This sliding valve decides whether a prosthetic knee resists or swings. It is shut at rest, and a small solenoid pushes it open by 1.2 mm against a spring.

Positions are from the solenoid's end, when shut:
- Bore 4.00 mm. The spring starts at 15 mm.
- Oil at up to 150 bar stands in a ring port round the bore, from 10.05 to 12.55 mm.
- It must leave through a 2.5 mm hole in the bore's side, centred at 6.1 mm.
- Both ends of the bore are filled with oil and must stay at the low reservoir pressure. Only the spring's end is joined to the reservoir: a 3 mm return hole cuts into the bore's side there, centred at 17.8 mm.
- The solenoid gives 2.2 N and the spring takes up to 1.45 N, so oil pressure may add almost nothing.
- Leakage when shut must be very small.
- 400 a year.

Only 0.75 N is to spare. If 150 bar reached one end face, 12.5 mm², it would push with 188 N. A 1.3 mm hole therefore runs right through the spool and keeps both ends at the same low pressure. A 1 mm slot across the solenoid's end stops the plunger from covering that hole.

A long land, from 9.55 mm to the end, shuts the ring port with 0.5 mm of lap. After 1.2 mm of travel the port is open by 0.7 mm, about 9 mm² round the edge. The 2.6 mm waist starts at 3.6 mm, so the outlet stays fully uncovered in both positions.

Leakage and sticking depend on the fit. The spool is turned from stainless 420 and ground to 3.985 mm, and two small grooves in the land even out the pressure round it.

CAD program (build123d, mm):

```python
"""Spool. Its long land, with two balancing grooves, shuts the ring port. The hole through it keeps both ends at reservoir pressure, and the slot keeps that hole open under the plunger."""

import math
from build123d import *

SIDES = (-1, 1)
EDGE = 0.4  # broken edges and lead-ins
SPOOL_D = 4
SPOOL_START = -11.3
SPOOL_L = 15
SPOOL_FIT = 0.015
SPOOL_LAP = 0.5
RING_PORT_W = 2.5


def outline(corners, plane=Plane.XY):
    """A face through corners (u, v) or (u, v, radius)."""
    face = Face(Wire.make_polygon([c[:2] for c in corners]))
    for u, v, *radius in corners:
        if radius:
            face = face.fillet_2d(radius[0], [min(face.vertices(), key=lambda p: math.hypot(p.X - u, p.Y - v))])
    return plane * face


def half_section(points):
    """The half section of a turned piece, from (radius, z) corners."""
    return outline(points, Plane.XZ)


def broken(points, *corners, size=EDGE):
    """The corners with those at the given indices chamfered."""
    out = []
    for k, corner in enumerate(points):
        if k in corners:
            near = (Vector(points[(k + step) % len(points)][:2]) - Vector(corner) for step in SIDES)
            out += [tuple(Vector(corner) + way.normalized() * size)[:2] for way in near]
        else:
            out.append(corner)
    return out


SPOOL_R, SPOOL_VENT, SPOOL_SLOT, WAIST_R = (SPOOL_D - SPOOL_FIT) / 2, 1.3, 1, 1.3
SPOOL_WAIST = (3.6, -RING_PORT_W / 2 - SPOOL_LAP - SPOOL_START)
BALANCE_AT, BALANCE_W, BALANCE_DEEP = (13, 13.9), 0.4, 0.3
SPOOL_GROOVES = [(WAIST_R, *SPOOL_WAIST), *((SPOOL_R - BALANCE_DEEP, z, z + BALANCE_W) for z in BALANCE_AT)]
SPOOL_SKIN = [corner for root, start, end in SPOOL_GROOVES for corner in ((SPOOL_R, start), (root, start), (root, end), (SPOOL_R, end))]
SPOOL_SECTION = broken([(SPOOL_VENT / 2, 0), (SPOOL_R, 0), *SPOOL_SKIN, (SPOOL_R, SPOOL_L), (SPOOL_VENT / 2, SPOOL_L)], 1, 2 + len(SPOOL_SKIN), size=0.2)

with BuildPart() as spool:
    revolve(half_section(SPOOL_SECTION), Axis.Z)
    Box(2 * SPOOL_D, SPOOL_SLOT, 2 * SPOOL_SLOT, mode=Mode.SUBTRACT)

result = spool.part
```
